- A propeller blade of PA6-GF30 is too thick for our moulding shop, which fills no wall over about 6 mm soundly. This part goes inside, and the blade is moulded over it.
- Datum: the pivot's axis and the root's underside, z = 0. The span runs along x; the rotor axis is at x = -48.
- Blade outside: an eye of 20 mm radius, 15 mm thick, with a heel behind it up to y = 28. Further out it is a solid aerofoil, thickest near a fifth of its chord: 8.5 mm at x = 152, 8.4 at 352, 5.6 at 552. The chord at x = 152 runs from y = -36 to 51.
- A bronze sleeve, 16 mm outside and 15 mm long, forms the pivot. It is knurled from z = 3 to 12.
- When the blade is folded by 85°, its heel lies on the hub's round boss. The heel is hollowed for this, to 26.3 mm radius about x = -4.2, y = 47.8 at half the root's thickness.
- Spin pulls 5.6 kN through the eye.
- Wet, up to 50 °C. 16,000 a year.

Inside and outside must become one piece, so the core is of the blade's own PA6-GF30, and goes into the second mould while still hot. The skin then welds to it.

It takes the middle 40% of the thickness. Round the eye that is 6 mm, with 4.5 mm of skin above and below; at x = 152 it is 3.4 mm. It ends at x = 557, where the blade is thin enough to mould solid. Outboard of the root it fills only the thick front half or so of the chord.

The core is moulded round the sleeve and grips its knurl from z = 4.5 to 10.5. Its eye has 17.5 mm radius, which leaves a 2.5 mm rim of skin. A web of the same 6 mm extends into the heel.

The web starts at x = 5, where its corner leaves 2.4 mm of skin. If it started at x = 0, its corner at y = 19.3 would leave only 0.7 mm, which may not fill.

Seven holes of 4 mm along the span let the upper and lower skins join through the core, so the blade doesn't rely on the weld alone. The long edges are bevelled.

The part in CadQuery (millimetres):

```python
"""Blade core. The first shot, round the sleeve."""

import math
import cadquery as cq

TIP_R, PIVOT_R = 711, 48
HUB_T = 9
HUB_BOSS_D = 54
FORGE_DRAFT, FORGE_STOCK = 5, 1
ROOT_T, ROOT_R = 15, 20
GATE_D, GATE_STUB = 4, 0.3
WASHER_T = 1
SLEEVE_D = 16
ROOT_Z = HUB_T + WASHER_T
BLADE_ROWS = [(48, -18.5, 7.5, 18.5, 7.5, 14, 14, 0, 1), (68, -19, 7.5, 20, 7.5, 14, 14, 0, 1),
              (98, -22, 10, 31, -0.5, 12.5, 6.5, 1.5, 0.5), (130, -28, 13, 44, -12, 10, 1, 3.6, 0),
              (160, -33, 14.5, 49, -13.5, 8.8, 1, 4.4, 0), (200, -36, 15, 51, -12, 8.5, 1, 4.5, 0),
              (250, -37, 15.3, 48, -10.8, 8.5, 1, 4.6, 0), (300, -37, 15, 44, -8.5, 8.5, 1, 4.5, 0),
              (400, -35, 12.5, 33, -3.9, 8.4, 1, 3.9, 0), (500, -33, 8.5, 23, -2.5, 7.2, 1, 3.2, 0),
              (600, -31, 3.4, 15, -4.2, 5.6, 1, 2.6, 0), (640, -29, 0.2, 13, -6.1, 4.6, 1, 2.3, 0),
              (670, -25, -3.7, 12, -8.7, 3.6, 1, 1.9, 0), (695, -19, -9.3, 12, -13.2, 2.6, 1, 1.4, 0),
              (TIP_R, -13, -15.6, 12, -18.6, 2, 1, 0.6, 0)]
CORE_SHARE, CORE_RIM, CORE_EDGE = 0.4, 2.5, 0.8  # the core's share of the thickness, the skin round its eye, and the bevel of its edges
CORE_ROWS = [(48, 0.09, 0.91), (98, 0.06, 0.91), (130, 0.05, 0.62), (185, 0.05, 0.55), (605, 0.09, 0.42)]  # radius, and the shares of the chord that it spans
CORE_HEEL = [(5, 10), (18.5, 10), (13.8, 25.5), (5, 25.5)]  # nearer to x = 0 its corner would leave too thin a skin
CORE_KEYS, CORE_KEY_D = range(130, 600, 75), 4  # the skins join through these holes
CORE_DRAFT = 3
FOLD = (-110, 85)  # until the blade's neck or its heel meets the hub's boss


def tan(degrees):
    return math.tan(math.radians(degrees))


def polar(r, degrees):
    return r * math.cos(math.radians(degrees)), r * math.sin(math.radians(degrees))


def between(rows, r):
    """The row at radius r, on a smooth curve through the rows that never overshoots them."""
    rates = [[(v - u) / (b[0] - a[0]) for u, v in zip(a, b)] for a, b in zip(rows, rows[1:])]
    slopes = [rates[0], *([2 * p * q / (p + q) if p * q > 0 else 0 for p, q in zip(a, b)] for a, b in zip(rates, rates[1:])), rates[-1]]
    k = max(i for i in range(len(rows) - 1) if rows[i][0] <= r)
    h = rows[k + 1][0] - rows[k][0]
    t = (r - rows[k][0]) / h
    return [(1 + 2 * t) * (1 - t) ** 2 * a + t * (1 - t) ** 2 * h * p + t * t * (3 - 2 * t) * b + t * t * (t - 1) * h * q
            for a, b, p, q in zip(rows[k], rows[k + 1], slopes[k], slopes[k + 1])]


BLADE_STATIONS = [48, 58, 68, 80, 92, 104, 116, 128, 142, 160, *range(185, 640, 30), 655, 672, 686, 699, TIP_R]


def blade_skin(r, s, side):
    """A point on the upper (1) or lower (-1) face at the share s of the chord: a cambered aerofoil, which becomes a slab at the root.
    It is thickest at a fifth of its chord, so that its mass lies close behind its lift."""
    _, y0, z0, y1, z1, thick, tail, camber, slab = between(BLADE_ROWS, r)
    aerofoil = 3.5 * s ** 0.5 * (1 - s) ** 2 * (thick - 0.2 * tail) + tail * s
    plate = math.tanh(6 * s ** 0.5) * (thick + (tail - thick) * s)
    half = (aerofoil + (plate - aerofoil) * slab) / 2
    y = y0 + (y1 - tail / 2 * tan(3) - y0) * s + 0.1 * half * (1 - s) ** 8
    return cq.Vector(r - PIVOT_R, y, z0 + (z1 - z0) * s + 4 * camber * s * (1 - s) + side * half)


CORE_STATIONS = [r for r in BLADE_STATIONS if r <= CORE_ROWS[-1][0]]


def core_edges(r):
    _, front, rear = between(CORE_ROWS, r)
    bevel = cq.Vector(0, CORE_EDGE, 0)
    return blade_skin(r, front, 0) - bevel, blade_skin(r, rear, 0) + bevel


def core_section(r):
    (_, front, rear), (nose, tail) = between(CORE_ROWS, r), core_edges(r)
    upper, lower = [[blade_skin(r, front + (rear - front) * k / 5, side * CORE_SHARE) for k in range(6)] for side in (1, -1)]
    top, bottom = [cq.Edge.makeSpline(points, parameters=list(range(6))) for points in (upper, lower)]
    return cq.Wire.assembleEdges([
        top, cq.Edge.makeLine(upper[-1], tail), cq.Edge.makeLine(tail, lower[-1]),
        bottom, cq.Edge.makeLine(lower[0], nose), cq.Edge.makeLine(nose, upper[0])])


def core_eye():
    """The eye and its heel, drafted up and down from the middle of the root."""
    middle, height = ROOT_T / 2, CORE_SHARE * ROOT_T / 2
    lean = height * tan(CORE_DRAFT)
    eye_r = ROOT_R - CORE_RIM
    # the cone of the hub's boss at the middle of the root, as the folded blade has it
    boss_r = HUB_BOSS_D / 2 - (ROOT_Z + middle - HUB_T - FORGE_STOCK) * tan(FORGE_DRAFT) + CORE_RIM
    boss = cq.Solid.makeCone(boss_r, boss_r + lean, height, cq.Vector(*polar(PIVOT_R, 180 - FOLD[1]), middle))
    eye = cq.Solid.makeCone(eye_r, eye_r - lean, height, cq.Vector(0, 0, middle))
    return (
        cq.Workplane("XY", origin=(0, 0, middle))
        .polyline(CORE_HEEL).close()
        .extrude(height, taper=CORE_DRAFT)
        .cut(cq.Workplane(obj=boss))
        .union(cq.Workplane(obj=eye))
        .mirror("XY", (0, 0, middle), union=True)
    )


gate_stub = (
    cq.Workplane("YZ", origin=(-(ROOT_R - CORE_RIM) - GATE_STUB, 0, ROOT_T / 2))
    .circle(GATE_D / 2)
    .extrude(2)
)
keys = (
    cq.Workplane("XY")
    .pushPoints([((nose + tail) * 0.5).toTuple() for nose, tail in map(core_edges, CORE_KEYS)])
    .cylinder(ROOT_T, CORE_KEY_D / 2)
)
sleeve = cq.Workplane("XY").circle(SLEEVE_D / 2).extrude(ROOT_T)

result = (
    cq.Workplane(obj=cq.Solid.makeLoft([core_section(r) for r in CORE_STATIONS]))
    .union(core_eye())
    .union(gate_stub)
    .cut(keys)
    .cut(sleeve)
)
```
